- Job: end an air muscle at the bottom, let its air out and reach down to a separate eye on the shank.
- Datum: the tip inside the muscle; distances run downward.
- Muscle: latex tube of 13 mm outside and 11.5 mm bore, 0.5 mm braid over it, ferrule 10 mm long and 17 mm outside.
- Eye: its end face lies 73.5 mm from the tip, with an M5 thread 10.5 mm deep. Length and angle are set at assembly and locked by a nut 2.5 mm high.
- Vent: M5 elbow with a flat gasket, just below the ferrule.
- Load: straight pull, 910 N at most; 4.5 bar inside.
- The thread that carries the pull must not have to hold air.
- Two are needed a year.

The long gap to the eye could be bridged by a screwed-in rod, but that joint would then have to hold both air and pull. I turn spigot, body and stem from one bar of 6061-T6.

The spigot has a 9 mm groove, a 13 mm ridge that holds the crimped braid, and an 11.8 mm land on which the tube seals. The body is 19 mm across and only 10 mm long, enough for the M5 vent port on its milled flat. A 4 mm hole joins port and tip and ends inside the body, so the stem stays solid.

The stem is 6 mm thick and 48 mm long. It ends in an M5 stud of 13 mm, of which 7.5 mm enters the eye; the rest leaves room for the lock nut and for adjustment. The stud's relief, 3.8 mm across, is the weakest section: 910/11.3 = 80 MPa.

The part in build123d (millimetres):

```python
"""Knee terminal."""

import math
from build123d import *

BREAK = 0.4  # lead-in on bores and shaft ends
PITCH = {2.5: 0.45, 3: 0.5, 4: 0.7, 5: 0.8, 6: 1}
TUBE_D = 13
TERMINAL_D = 19
TERMINAL_L = 10
SPIGOT_L = 10
GROOVE_D = 9
GROOVE_W = 3
LAND_D = 11.8
LAND_L = 5.5
PORT_IN, PORT_FLAT, PORT_TAP_DEEP, PORT_DEEP, AIR_D = 5, 8.3, 5.2, 7.3, 4  # M5 port to ISO 16030, on a flat for its gasket
AIR_DEEP = SPIGOT_L + PORT_IN + AIR_D / 2
STEM_D = 6
STEM = {"hip": 4.5, "knee": 48}  # the hip's muscle reaches lower down, for its stroke
STUD_L = 13
RELIEF_W = 1.6
RELIEF_D = 3.8


def turned(outline):
    """Half section about Z from (diameter, z) corners."""
    with BuildSketch(Plane.XZ) as half:
        with BuildLine():
            Polyline([(d / 2, z) for d, z in outline], close=True)
        make_face()
    return half.sketch


def drilled_deep(thread, depth):
    """Full-diameter depth of the drilled hole under a blind thread."""
    return depth + 2 * PITCH[thread]


def blind(diameter, depth, at, along):
    """A drilled hole with its point, as a solid to take away."""
    point = diameter / 2 / math.tan(math.radians(59))
    with BuildPart() as hole:
        revolve(turned([(0, 0), (diameter, 0), (diameter, depth), (0, depth + point)]), Axis.Z)
    return Plane(origin=at, z_dir=along) * hole.part


def tapped(thread, depth, at, along, drilled=None):
    """A blind thread at its major diameter over its tapping hole, as a solid to take away."""
    core, deep = thread - PITCH[thread], drilled or drilled_deep(thread, depth)
    point = core / 2 / math.tan(math.radians(59))
    with BuildPart() as hole:
        revolve(turned([(0, 0), (thread, 0), (thread, depth), (core, depth), (core, deep), (0, deep + point)]), Axis.Z)
    return Plane(origin=at, z_dir=along) * hole.part


def stud(z, way):
    """Corners of an M5 stud, from its relief at the shoulder z to its tip."""
    return [(RELIEF_D, z), (RELIEF_D, z + way * RELIEF_W), (5, z + way * RELIEF_W), (5, z + way * (STUD_L - 0.6)), (RELIEF_D, z + way * STUD_L)]


def spigot(z, way):
    """Corners of a terminal's spigot from the shoulder z to its face: groove, ridge and land."""
    ridge = SPIGOT_L - LAND_L
    steps = [(GROOVE_D, 0), (GROOVE_D, GROOVE_W), (TUBE_D, GROOVE_W), (TUBE_D, ridge), (LAND_D, ridge), (LAND_D, SPIGOT_L - BREAK), (LAND_D - 2 * BREAK, SPIGOT_L)]
    return [(d, z + way * h) for d, h in steps]


def air_way(shoulder, way, turn=0):
    """The hole from the spigot's face, the port that meets it and the port's flat, as a solid to take away; turn: the port's, from behind."""
    port = shoulder - way * PORT_IN
    with BuildPart() as air:
        with Locations((-PORT_FLAT, 0, shoulder - way * TERMINAL_L / 2)):
            Box(TERMINAL_D, TERMINAL_D, TERMINAL_L, align=(Align.MAX, Align.CENTER, Align.CENTER))
        add(tapped(5, PORT_TAP_DEEP, (-PORT_FLAT, 0, port), (1, 0, 0), PORT_DEEP))
        add(blind(AIR_D, AIR_DEEP, (0, 0, shoulder + way * SPIGOT_L), (0, 0, -way)))
    return air.part.rotate(Axis.Z, turn)


def stud_shoulder(joint):
    return -SPIGOT_L - TERMINAL_L - STEM[joint]


def lower_terminal_outline(joint):
    low = -SPIGOT_L - TERMINAL_L
    return [*spigot(-SPIGOT_L, 1)[::-1], (TERMINAL_D, -SPIGOT_L), (TERMINAL_D, low + BREAK), (TERMINAL_D - 2 * BREAK, low),
            (STEM_D, low), (STEM_D, stud_shoulder(joint)), *stud(stud_shoulder(joint), -1)]


joint = "knee"

with BuildPart() as terminal:
    revolve(turned([(0, 0), *lower_terminal_outline(joint), (0, stud_shoulder(joint) - STUD_L)]), Axis.Z)
    add(air_way(-SPIGOT_L, 1), mode=Mode.SUBTRACT)

result = terminal.part
```
